An IPE 140 track beam hangs under bracket arms that reach out from barn posts. The arm is box tube, 76 wide and 102 high, and lies across the beam's top flange, which is 73 wide. Four M10 rods rise from that flange past both sides of the arm, 44 mm apart across the beam and 92 along it. Design the piece that lets them grip the arm from above. The beam must be adjustable sideways on site. A passing robot pushes the beam sideways with 1.3 kN in normal work and 3.9 kN at its drives' peak. 120 a year, in damp air.

Drilling the arm would fix the beam's place, so the rods pass outside it and this plate bridges them over its top. With the nuts slack, beam, rods and plate shift together along the arm; tightened, friction holds them.

A flat laser-cut blank of 9.5 mm S235 does it, 73 x 122 mm with 6 mm corners, hot-dip galvanised. Its width matches the beam's flange. Its length leaves 15 mm from each hole's centre to the end. The four 11 mm holes follow the rods' pattern.

The arm's rounded edges set the load: the plate bears about 17 mm inside the rods. With 5 kN in each rod, 2 x 5 x 17.4 = 174 N m bends the 73 mm width at about 157 MPa. The nuts therefore need a set torque, since a hard pull would bend the plate. Whether friction alone holds the 3.9 kN peak is to be tested.

CAD program (FreeCAD, mm):

```python
"""Bracket clamp. Four threaded rods draw it and the beam against the arm; slackened, they let the beam be set sideways."""

import FreeCAD as App
import Part
from FreeCAD import Vector

T10 = 9.53
CLEAR = {3: 3.4, 4: 4.5, 5: 5.5, 6: 6.6, 8: 9, 10: 11, 12: 13.5, 16: 17.5}  # clearance holes
BEAM_W = 73
BRACKET_BOLTS = (44, 92)
SIDES = (-1, 1)


def grid_of(size):
    return [(a * size[0] / 2, b * size[1] / 2) for a in SIDES for b in SIDES]


def pierce(shape, points, d):
    """Round holes through the plate."""
    return shape.cut([Part.makeCylinder(d / 2, T10 + 2, Vector(x, y, -1)) for x, y in points])


length = BRACKET_BOLTS[1] + 30
clamp = Part.makeBox(BEAM_W, length, T10, Vector(-BEAM_W / 2, -length / 2, 0))
corners = [e for e in clamp.Edges if abs(e.CenterOfMass.z - T10 / 2) < 1e-6]
clamp = clamp.makeFillet(6, corners)
clamp = pierce(clamp, grid_of(BRACKET_BOLTS), CLEAR[10])

result = clamp
Part.show(result)
```
